- Job: protect the open mouth of a sliding trumpet tube from being knocked out of round, and give it a broader face where it lands on a rubber ring.
- The tube is 13.5 mm outside and 12.6 mm inside. The part goes round its end, flush with the mouth.
- The rubber ring has a 1 mm section and sits on a 12.56 mm inner tube, so it reaches about 14.5 mm across.
- A fixed tube, 13.5 mm outside, runs parallel at 20 mm between centres; the part slides past it.
- The player may pull the slide home with 40 N.
- Sweaty hands; the slide is taken right out for cleaning.
- 4,000 a year.

The tube's wall is only 0.45 mm, and its mouth is what gets knocked when the slide is out. A ring 15 mm across and 1.5 mm wide brings the metal there to about 1.2 mm. Bending stiffness goes with the cube, so once soldered the mouth is nearly 20 times as stiff over that width.

I turn it from nickel silver and tumble it. It is lacquered only after soldering, with the tube's bore masked: lacquer would keep the solder from wetting the ring, and would burn in the heat. The bore is 13.6 mm, which leaves 0.05 mm all round for solder. That joint has about 64 mm² of area, so 40 N loads it with 0.6 MPa.

Both outer edges have 0.3 mm chamfers, kind to fingers. The flat between them reaches 14.4 mm and backs nearly the whole rubber ring. The parallel tube stays more than 5 mm away.

The part in OpenSCAD (millimetres):

```openscad
// Tube bead.

$fn = 96;

solder_play = 0.05;
outer_d = 13.5;
bead_d = 15;
bead_w = 1.5;
chamfer = 0.3;

bead_bore = outer_d + 2 * solder_play;

rotate_extrude()
    polygon([
        [bead_bore / 2, 0],
        [bead_d / 2 - chamfer, 0],
        [bead_d / 2, chamfer],
        [bead_d / 2, bead_w - chamfer],
        [bead_d / 2 - chamfer, bead_w],
        [bead_bore / 2, bead_w]
    ]);
```
